This part holds the outer ring of a servo motor's fixed bearing in the rear shield, and carries the holding brake on its other side. Take the shield's front face as zero, plus toward the tail.

The bearing is 62 outside and starts at +2. A shim behind its outer ring, made up at assembly, takes out the end play. Its outer ring is 54 inside; nothing may touch the seals or the inner ring. The shield's face is flat out to 102 across and has 6.6 mm holes on an 88 circle at 22.5° and every 90°, for M6 screws from the tail side.

The brake's back face is at −13, with 1 mm shims at its screws. It has a centring recess 62 across and 4 deep, and M5 threads on a 106 circle at 67.5° and every 90°. Its plug passes at radius 61.5.

Loads: 40 N m from the brake and 1 kN along the shaft, away from the shield. Dry, up to 115 °C. 2,000 a year.

Bearing and brake must sit on one axis, so this is a turned ring in 6061-T6, cut from tube. Both centring collars are 61.96 mm across.

The rear collar enters the shield's seat by 2 mm and presses the bearing. The bore of 54 mm keeps it on the outer ring alone. The front collar stands out 4 mm and centres the brake, stopping 1 mm short of the recess floor because of the shims.

The body is 12 mm thick, which fills the space from the shield to the shims. M6 threads run right through it. Each screw takes 1,000/4 = 250 N of thrust and 40/(4 × 0.044) = 227 N across it from the brake.

The brake's M5 screws go in from the rear. Their heads sink 5.5 mm into counterbores, so the rear face still lies flat on the shield, and 6.5 mm of metal is left under them. The outside is 120 mm, 1.5 mm clear of the brake's plug.

The part in FreeCAD (millimetres):

```python
"""Bearing retainer. Shuts in the fixed bearing's outer ring, and centres and carries the brake.

z points to the tail and starts at the body's front face, so the shield's front face is at z = 12.
"""

import math
import FreeCAD as App
import Part
from FreeCAD import Vector

SLIP = 0.04
LEAD_IN = 0.5
CLEAR = {4: 4.5, 3: 3.4, 5: 5.5, 6: 6.6, 8: 9}
COUNTERBORE = {3: (6.5, 3.5), 5: (9.5, 5.5), 8: (15, 8.5)}
REAR_BEARING = (30, 62, 16, 40.4, 54)  # 6206, the fixed bearing
RETAINER_D, RETAINER_T, RETAINER_SPIGOT, BRAKE_SPIGOT = 120, 12, 2, 4
RETAINER_SCREW_R, RETAINER_ANGLES = 44, [22.5 + 90 * k for k in range(4)]
BRAKE_SCREW_R, BRAKE_ANGLES = 53, [67.5 + 90 * k for k in range(4)]


def polar(r, angles):
    return [(r * math.cos(math.radians(a)), r * math.sin(math.radians(a))) for a in angles]


def outline(*points):
    """A closed face through points in the XZ plane."""
    corners = [Vector(x, 0, z) for x, z in points]
    return Part.Face(Part.makePolygon(corners + corners[:1]))


r, collar, bore, end = RETAINER_D / 2, (REAR_BEARING[1] - SLIP) / 2, REAR_BEARING[4] / 2, RETAINER_T + RETAINER_SPIGOT
retainer = outline((bore, -BRAKE_SPIGOT), (collar - LEAD_IN, -BRAKE_SPIGOT), (collar, LEAD_IN - BRAKE_SPIGOT), (collar, 0), (r, 0), (r, RETAINER_T),
                   (collar, RETAINER_T), (collar, end - LEAD_IN), (collar - LEAD_IN, end), (bore, end)).revolve(Vector(0, 0, 0), Vector(0, 0, 1), 360)

holes = []
for x, y in polar(BRAKE_SCREW_R, BRAKE_ANGLES):
    head_d, head_depth = COUNTERBORE[5]
    shank = Part.makeCylinder(CLEAR[5] / 2, RETAINER_T + 2, Vector(x, y, -1))
    head = Part.makeCylinder(head_d / 2, head_depth + 1, Vector(x, y, RETAINER_T - head_depth))
    holes += [shank, head]
for x, y in polar(RETAINER_SCREW_R, RETAINER_ANGLES):
    holes.append(Part.makeCylinder(6 / 2, RETAINER_T + 2, Vector(x, y, -1)))

result = retainer.cut(holes).removeSplitter()
Part.show(result)
```
